At a robot's elbow an 18 mm cable rolls off the upper arm as the forearm turns, and this guide must hold it on the arm at a radius of 300 mm about the elbow axis. With that axis as origin, x pointing away from the shoulder and y to the arm's back, the cable leaves a clip at bearing 177°, whose foot stands at (−320, 17), and is to be led round to about 125°, some 12 mm off the arm's landing face. That face offers a strip from x −444 to −276 and y 6 to 28, and a 22 mm pad at (−320, 66); the forearm sweeps past 31 mm from it, the cable pushes outward with up to 60 N, and 400 guides a year work in dust without lubrication.

The cable slides and rolls here for years without grease, so I choose acetal. It is milled from 25.4 mm plate, which leaves more than 5 mm to the forearm.

A disc cutter makes the groove, 21.4 mm wide and 12 deep. Its floor lies at 309 mm, which puts the cable's centre at 300. The lips reach 3 mm past that centre, so the cable can't climb out sideways, yet it peels off freely toward the axis.

The arc runs from 174° to 125°, and its free end is a cantilever with 17 mm behind the groove. Near where the back starts to widen, 60 N at the tip causes its highest stress, less than 6 MPa. From there the back runs straight into a foot on the strip, which is notched beside the clip. Two M5 screws hold the guide, one in the strip and one in the pad, with their heads sunk below the face that the forearm passes.

CAD program (FreeCAD, mm):

```python
"""Trunk trough, about the elbow's axis: z = 0 is the face that the forearm passes, and z = 25.4 lies on the arm."""

import math
import FreeCAD as App
import Part
from FreeCAD import Vector

UP = Vector(0, 0, 1)
CLEAR = {3: 3.4, 4: 4.5, 5: 5.5, 6: 6.6, 8: 9, 10: 11, 12: 13.5, 16: 17.5, 20: 22}

TRUNK_D = 18
LOOP_OUTER = 300
GUIDE_T, GUIDE_LIP, GUIDE_DEEP, GUIDE_CORNER = 25.4, 2, 12, 5  # thickness, the groove's lips and depth, corner radius
GUIDE_SINK = 12
TROUGH_TIP, TROUGH_ROOT, TROUGH_BACK, TROUGH_FOOT = 125, 174, (326, 140), [(-421, 6), (-336, 6)]
TROUGH_SCREWS = [(-385, 17), (-320, 66)]
SINK_DEPTH = 6.4


def polar(radius, angle):
    a = math.radians(angle)
    return Vector(radius * math.cos(a), radius * math.sin(a), 0)


def arc(radius, start, end):
    return Part.Arc(polar(radius, start), polar(radius, (start + end) / 2), polar(radius, end)).toShape()


def trough_layer(z, height, lip=0):
    """The trough at its groove's floor, or with lips so high."""
    back, bearing = TROUGH_BACK
    inner = LOOP_OUTER + TRUNK_D / 2 - lip
    foot = [Vector(x, y, 0) for x, y in TROUGH_FOOT]
    notch = Vector(foot[-1].x, foot[-1].x * math.tan(math.radians(TROUGH_ROOT)), 0)  # for the trunk's clip
    bend = polar(back, bearing)
    points = [bend, *foot, notch, polar(inner, TROUGH_ROOT)]

    edges = [Part.LineSegment(polar(inner, TROUGH_TIP), polar(back, TROUGH_TIP)).toShape(),
             arc(back, TROUGH_TIP, bearing)]
    edges += [Part.LineSegment(a, b).toShape() for a, b in zip(points, points[1:])]
    edges.append(arc(inner, TROUGH_ROOT, TROUGH_TIP))
    layer = Part.Face(Part.Wire(edges)).extrude(UP * height)

    # every upright corner is rounded, except where the back's arc runs into its straight
    corners = [e for e in layer.Edges
               if abs(e.Vertexes[0].Z - e.Vertexes[-1].Z) > height / 2
               and math.hypot(e.CenterOfMass.x - bend.x, e.CenterOfMass.y - bend.y) > 1]
    return layer.makeFillet(GUIDE_CORNER, corners).translated(UP * z)


guide = trough_layer(GUIDE_LIP, GUIDE_T - 2 * GUIDE_LIP)
guide = guide.multiFuse([trough_layer(z, GUIDE_LIP, GUIDE_DEEP) for z in (0, GUIDE_T - GUIDE_LIP)]).removeSplitter()

for x, y in TROUGH_SCREWS:
    start = Vector(x, y, -0.5)
    guide = guide.cut(Part.makeCylinder(CLEAR[5] / 2, GUIDE_T + 1, start))
    guide = guide.cut(Part.makeCylinder(GUIDE_SINK / 2, SINK_DEPTH + 0.5, start))

result = guide
Part.show(result)
```
